Find about 15 kg of net lift in a gap inside an underwater vehicle that dives to 1,000 m. The float hangs on a steel plate beside the vehicle's centreline, one on each side, so 16 a year.

Datum: x = 0 on the plate's outer face, y = 0 amidships, z up from the garage's feet. The plate has four M8 threads, 8 mm deep, at y = ±110 and z = 1035 and 1165. A bolt head about 21 mm across its corners stands out of the plate at y = −70, z = 1225. An electronics pod begins at x = 165, and its cover at x = 146 from z = 1150 up. Cross plates stand at y = ±167, with bolt ends that reach in to y = ±152, and cables need the space below z = 500.

Sea density is 1,025 kg/m³.

At 1,000 m ordinary foam would crush, so this is syntactic foam of 385 kg/m³. Each litre lifts 1.025 − 0.385 = 0.64 kg.

A plain block is enough: it is sawn and drilled in a jig, with no shaping. It measures 280 mm along the vehicle, 660 mm high and 130 mm thick, or 24 litres, and lifts 15.4 kg. That leaves 27 mm to each cross plate and 35 mm to the pod for cables and fingers, but only 12 mm at the plates' bolt ends and 16 mm at the pod's cover.

The block spans z = 550 to 1210. Its top stops just short of the bolt head at z = 1225, so the foam needs no notch and the bolt can still be turned.

Four 10 mm holes run straight through the thickness for long M8 bolts into the plate. They are loose on the bolts, since brittle foam should be clamped and not wedged. An M8 head, 13 mm across, would bear on a rim of only 1.5 mm and crush it, so each bolt needs a 24 mm washer and no more than about 3 N m.

The model, in OpenSCAD:

```openscad
// Waist float.
// Drawn lying on the face that meets the plate, at z = 0: x runs along the vehicle and y up, from the block's middle (z = 880 in the brief).

$fn = 96;
eps = 0.01;

waist_float = [280, 660, 130];
waist_float_z = 880;
waist_float_bolts = [for (y = [-110, 110], z = [1035, 1165]) [y, z]];

module drill(points, diameter, depth) {
    for (p = points)
        translate([p[0], p[1], -eps])
            cylinder(d = diameter, h = depth + 2 * eps);
}

difference() {
    translate([-waist_float[0] / 2, -waist_float[1] / 2, 0])
        cube(waist_float);
    drill([for (b = waist_float_bolts) [b[0], b[1] - waist_float_z]], 10, waist_float[2]);
}
```
